- Function: two of these rotors, on parallel shafts 100 mm apart, turn in opposite directions at 3,500 rpm and move gas through one stage of a dry vacuum pump.
- They never touch: 0.3 mm between the rotors, which share one form.
- Chamber: ductile iron, two bores of 140.3 mm, 32 mm deep. Radial gap 0.30 mm, end play 0.38 mm in total.
- Gas passes through kidney ports in the end walls, 32 to 48 mm from the shaft's axis. The rotor itself must open and shut them. Each shaft has a port in one end wall only.
- Shaft: 45 mm, with a key 8 mm wide that stands 3 mm proud and bears over 12 mm of its length. The key sets the timing.
- Worst torque: the motor's peak, 24 N·m.
- Powdery gas; chamber at 90 to 130 °C; no coating, oil or zinc.
- Quantity: 2,000 a year, two in each pump.

Two rotors must pass each other 0.3 mm apart and act as valves for the end ports. Ductile iron matches the chamber's expansion. A sand casting comes near the shape; milling from the keyway then ties the profile to the timing.

- **Claw:** its tip runs at 69.85 mm radius, 0.30 mm inside the bore.
- **Hub:** at 49.85 mm radius it overlaps the ports by 1.85 mm.
- **Recess:** its floor lies at 29.85 mm, which leaves 100 - 69.85 - 29.85 = 0.30 mm for the partner's tip. One flank follows the curve that the partner's tip edge sweeps.
- **Width:** 31.62 mm gives the end play.
- **Balance:** claw and recess put the weight off centre. One 22 mm and three 16 mm holes take it out. They can go right through, since no shaft has ports at both ends.
- **Key:** the keyway stays away from the recess, where only 7.35 mm of wall remains. Peak torque presses it at 24,000 / (22.5 x 12 x 3) = 30 MPa. The thinnest wall is at the keyway's corner, 3.6 mm from the nearest balance hole. Even if the key's whole force, 24,000 / 22.5 = 1,067 N, crossed it, the stress would be 1,067 / (3.6 x 12) = 25 MPa, which is little for ductile iron.

CAD program (FreeCAD, mm):

```python
"""Claw rotor 2."""

import FreeCAD as App
import Part
from FreeCAD import Vector
from math import acos, asin, cos, degrees, radians, sin

PITCH_R = 50
TIP_R = 70
GAP = 0.15
LEAD_IN = 0.5
CHAMBER = {1: 46, 2: 32, 3: 26, 4: 24, 5: 22}  # width of each stage
ROOTS_END_PLAY = 0.42
CLAW_END_PLAY = 0.38
ROTOR_W = {n: CHAMBER[n] - (ROOTS_END_PLAY if n == 1 else CLAW_END_PLAY) for n in CHAMBER}
CLAW_TIP_ANGLE, CLAW_BACK_R, CLAW_LAND = 20, 25, 0.6
BALANCE_HOLES = ((22, 45, 36), (16, 37, 74), (16, 37, 108), (16, 37, 142))  # diameter, radius, angle
CLAW_BORE = 45
KEYWAY_RISE = 3.3


def polar(r, angle):
    return complex(r * cos(radians(angle)), r * sin(radians(angle)))


def xy(points):
    return [Vector(point.real, point.imag, 0) for point in points]


def spread(start, end, count):
    return [start + (end - start) * k / (count - 1) for k in range(count)]


def arc(points):
    return Part.Arc(*xy(points)).toShape()


def line(points):
    return Part.LineSegment(*xy(points)).toShape()


def spline(points):
    curve = Part.BSplineCurve()
    curve.interpolate(xy(points))
    return curve.toShape()


def mating_point(point, normal):
    """The point of the other rotor that passes this one at the running gap; normal is the angle of the outward normal."""
    angle = -normal - degrees(asin(max(-1, min(1, (point * polar(1, -normal)).imag / PITCH_R))))
    return ((point + polar(GAP, normal)) * polar(1, angle) - 2 * PITCH_R) * polar(1, angle + 180)


def lead_in(d, z, way):
    """The chamfer at the mouth of a bore along z; way is the sign of z into the bore."""
    return Part.makeCone(d / 2 + LEAD_IN, d / 2 - LEAD_IN, 2 * LEAD_IN, Vector(0, 0, z), Vector(0, 0, way))


def keyed_bore(part, d, start, end):
    part = part.cut(Part.makeCylinder(d / 2, end - start, Vector(0, 0, start)))
    part = part.cut(lead_in(d, start, 1))
    part = part.cut(lead_in(d, end, -1))
    keyway = Part.makeBox(PARALLEL_KEY_B, d / 2 + KEYWAY_RISE, end - start, Vector(-PARALLEL_KEY_B / 2, 0, start))
    return part.cut(keyway)


def claw_hollow(angle):
    """The epitrochoid that the other claw's edge sweeps."""
    point = polar(2 * PITCH_R, -angle) - polar(TIP_R, -2 * angle)
    normal = polar(PITCH_R, -angle) - point
    return point - GAP * normal / abs(normal)


def claw_profile():
    tip = CLAW_TIP_ANGLE
    centre = polar(TIP_R - CLAW_BACK_R, tip)
    flat = tip + degrees(acos((PITCH_R - CLAW_BACK_R) / (TIP_R - CLAW_BACK_R)))  # the back runs straight onto the hub
    heel, shoulder = polar(PITCH_R, flat), centre + polar(CLAW_BACK_R, flat)
    hollow = [claw_hollow(a) for a in spread(0, degrees(acos(PITCH_R / TIP_R)) - CLAW_LAND, 20)]
    edges = [
        arc(polar(TIP_R - GAP, a) for a in spread(CLAW_LAND, tip, 3)),
        arc(centre + polar(CLAW_BACK_R - GAP, a) for a in spread(tip, flat, 3)),
        line(point - polar(GAP, flat) for point in (shoulder, heel)),
        arc(polar(PITCH_R - GAP, a) for a in (flat, 180, -flat)),
        spline(mating_point(point, flat) for point in spread(heel, shoulder, 15)),
        spline(mating_point(centre + polar(CLAW_BACK_R, a), a) for a in spread(flat, tip, 12)),
        arc(polar(2 * PITCH_R - TIP_R - GAP, a) for a in spread(-tip, 0, 3)),
        spline(hollow),
        line([hollow[-1], polar(TIP_R - GAP, CLAW_LAND)]),
    ]
    return Part.Face(Part.Wire(edges))


PARALLEL_KEY_B = 8  # width
stage = 2

half = ROTOR_W[stage] / 2
rotor = claw_profile().translated(Vector(0, 0, -half)).extrude(Vector(0, 0, 2 * half))
for d, r, angle in BALANCE_HOLES:
    place = polar(r, angle)
    rotor = rotor.cut(Part.makeCylinder(d / 2, 2 * half, Vector(place.real, place.imag, -half)))
rotor = keyed_bore(rotor, CLAW_BORE, -half, half)

result = rotor
Part.show(result)
```
